Glue drips onto the middle of our dispensing robot, right above a ball screw and two rails. Please design the roof over them. Datum: x from the machine's middle, y rearward from the deck's front edge, z from the bench.

A saddle straddles the roof and runs over it from y 38 to 538. Its opening is 134 wide and its underside is at z 154. Two blocks, 130 wide with tops at z 152, carry the roof: one at y 14 to 24 with an M3 thread in each side at y 20, z 143; one at y 571 to 581 with M3 threads in its top at x ±50, y 576. The deck is at z 135, and a rear panel stands at y 638. For greasing, the roof must come out forwards with the saddle in place. Hands touch its edges. 200 a year.

The roof spans about 557 mm between its blocks, with little height under the saddle. A flat 1 mm stainless sheet would sag about 6 mm under its own weight, away from the saddle, and glue would gather in the hollow. Folding both long edges down 15 mm makes it a channel that sags about 0.05 mm.

Stainless takes glue and its solvents without paint, and laser cutting with a few folds needs no tooling. The channel is 132.4 mm wide with its top at z 153, so the saddle has 1 mm at the top and 0.8 mm at each side. The sides end 3 mm above the deck. If the channel were 130 mm wide inside, exactly as wide as the blocks, a strip folded slightly narrow would jam on them. So the inside width is 130.4 ± 0.3 mm, and even the narrowest strip has 0.1 mm of play. The widest strip then leaves the saddle 0.65 mm at each side when centred, and can shift 0.35 mm on the blocks, so at least 0.3 mm remains at the tighter side.

The front end slopes down to close the opening. Nothing hooks under the saddle, so with that play, and with four screws out, the strip slides forwards. Those screws sit beyond the saddle's travel, where their heads can stand proud. Corner reliefs part the folds, and the cut edges are broken 0.2 mm.

The model, in build123d:

```python
"""Cover strip. Roofs the Y drive; the saddle reaches round it. With its four screws out it slides off to the front, and lays the nipples bare."""

from collections import defaultdict
from itertools import product as combinations
from build123d import *

CLEARANCE = {2.5: 2.9, 3: 3.4, 4: 4.5, 5: 5.5, 6: 6.6, 8: 9}
EDGE_BREAK = 0.2                        # on the cut edges that a hand meets
DECK_Z = 135
FRAME_Y = (-20, 638)
BAR_Y = (3, 560)
STRIP_HALF, STRIP_Z, STRIP_NOSE, STRIP_T = 66.2, (138, 153), (3, 13), 1      # 130.4 wide inside, within 0.3 either way: it slides on blocks 130 wide
STRIP_BLOCK_Y = 16
STRIP_SCREW_X = 50
STRIP_SCREW_Z = 143
UP = (0, 0, 1)
RIGHT = (1, 0, 0)
BACK = (0, 1, 0)


def pm(half, middle=0):
    return (middle - half, middle + half)


def grid(*values):
    """Every combination of the coordinates; each is a number or several."""
    return list(combinations(*[v if isinstance(v, (tuple, list)) else (v,) for v in values]))


def facing(way, points):
    """Places on a face that looks this way: a screw's head stands there, and its hole runs in from there."""
    return [Plane(point, z_dir=way).location for point in points]


def outline(points):
    """A sketch through corners (x, y) or (x, y, radius)."""
    area = sum(a[0] * b[1] - a[1] * b[0] for a, b in zip(points, [*points[1:], points[0]]))
    with BuildSketch() as sketch:
        Polygon(*[p[:2] for p in (points if area > 0 else points[::-1])], align=None)
        for x, y, radius in (p for p in points if len(p) == 3):
            fillet(sketch.vertices().sort_by_distance((x, y, 0))[0], radius)
    return sketch.sketch


def beside(points, distance):
    """The line that runs this far to the left of the points."""
    ways = [(Vector(*b) - Vector(*a)).normalized() for a, b in zip(points, points[1:])]
    lefts = [Vector(-way.Y, way.X) for way in (ways[0], *ways, ways[-1])]
    return [tuple(Vector(*p) + (m + n) * (distance / (1 + m.dot(n))))[:2] for p, m, n in zip(points, lefts, lefts[1:])]


def bent(points, thickness):
    """Section of a bent sheet, inside radius one thickness: one face runs through the points, the metal lies to their left."""
    near, far = list(points), beside(points, thickness)
    for k, (a, b, c) in enumerate(zip(points, points[1:], points[2:]), 1):
        turns_left = (b[0] - a[0]) * (c[1] - b[1]) > (b[1] - a[1]) * (c[0] - b[0])
        near[k] = (*b, thickness * (2 if turns_left else 1))
        far[k] = (*far[k], thickness * (1 if turns_left else 2))
    return outline(near + far[::-1])


def along(axis, sketch, span, mode=Mode.ADD):
    """Extrudes over a span of x (sketch in y, z), y (sketch in x, z) or z (sketch in x, y)."""
    plane, way = {"x": (Plane.YZ.offset(span[0]), RIGHT), "y": (Plane.XZ.offset(-span[0]), BACK), "z": (Plane.XY.offset(span[0]), UP)}[axis]
    extrude(plane * sketch, amount=span[1] - span[0], dir=way, mode=mode)


def turn(profile, mode=Mode.ADD):
    """Revolves corners (radius, z) about z."""
    revolve(Plane.XZ * outline(profile), Axis.Z, mode=mode)


def sink(places, profile):
    """Cuts a hole at each place; profile: its (diameter, depth) from the mouth down."""
    with BuildPart() as tool:
        turn([(0, 0), *[(d / 2, -depth) for d, depth in profile], (0, -profile[-1][1])])
    with Locations(*places):
        add(tool.part, mode=Mode.SUBTRACT)


def drill(places, diameter, depth):
    sink(places, [(diameter, 0), (diameter, depth)])


def clear(places, size, depth):
    drill(places, CLEARANCE[size], depth)


def break_edges(sheet, thickness, size, which=lambda edge: True):
    """Chamfers a sheet's cut edges on both its faces, but for round holes, which screws and nuts cover. Size 0 leaves it as it comes off the brake."""
    sides = defaultdict(list)
    for face in sheet.faces():
        for edge in face.edges():
            if not edge.is_closed and abs(edge.length - thickness) > 0.001 and which(edge):
                sides[edge].append(face.normal_at(edge @ 0.5))
    if size:
        chamfer([edge for edge, normals in sides.items() if normals[0].dot(normals[-1]) < 0.5], size)


edge_break = EDGE_BREAK

(low, top), relief, end = STRIP_Z, 2 * STRIP_T + 0.5, FRAME_Y[1] - 0.5
with BuildPart() as strip:
    along("y", bent([(STRIP_HALF, low), (STRIP_HALF, top), (-STRIP_HALF, top), (-STRIP_HALF, low)], STRIP_T), (STRIP_NOSE[1] + 2, end))
    along("x", bent([(end, top), (STRIP_NOSE[1], top), (STRIP_NOSE[0], DECK_Z + 1.5)], STRIP_T), pm(STRIP_HALF - relief))
    for side in (-1, 1):
        clear(facing((side, 0, 0), [(side * STRIP_HALF, BAR_Y[0] + STRIP_BLOCK_Y + 1, STRIP_SCREW_Z)]), 3, STRIP_T)
    clear(facing(UP, grid(pm(STRIP_SCREW_X), BAR_Y[1] + STRIP_BLOCK_Y, top)), 3, STRIP_T)
    break_edges(strip, STRIP_T, edge_break)

result = strip.part
```
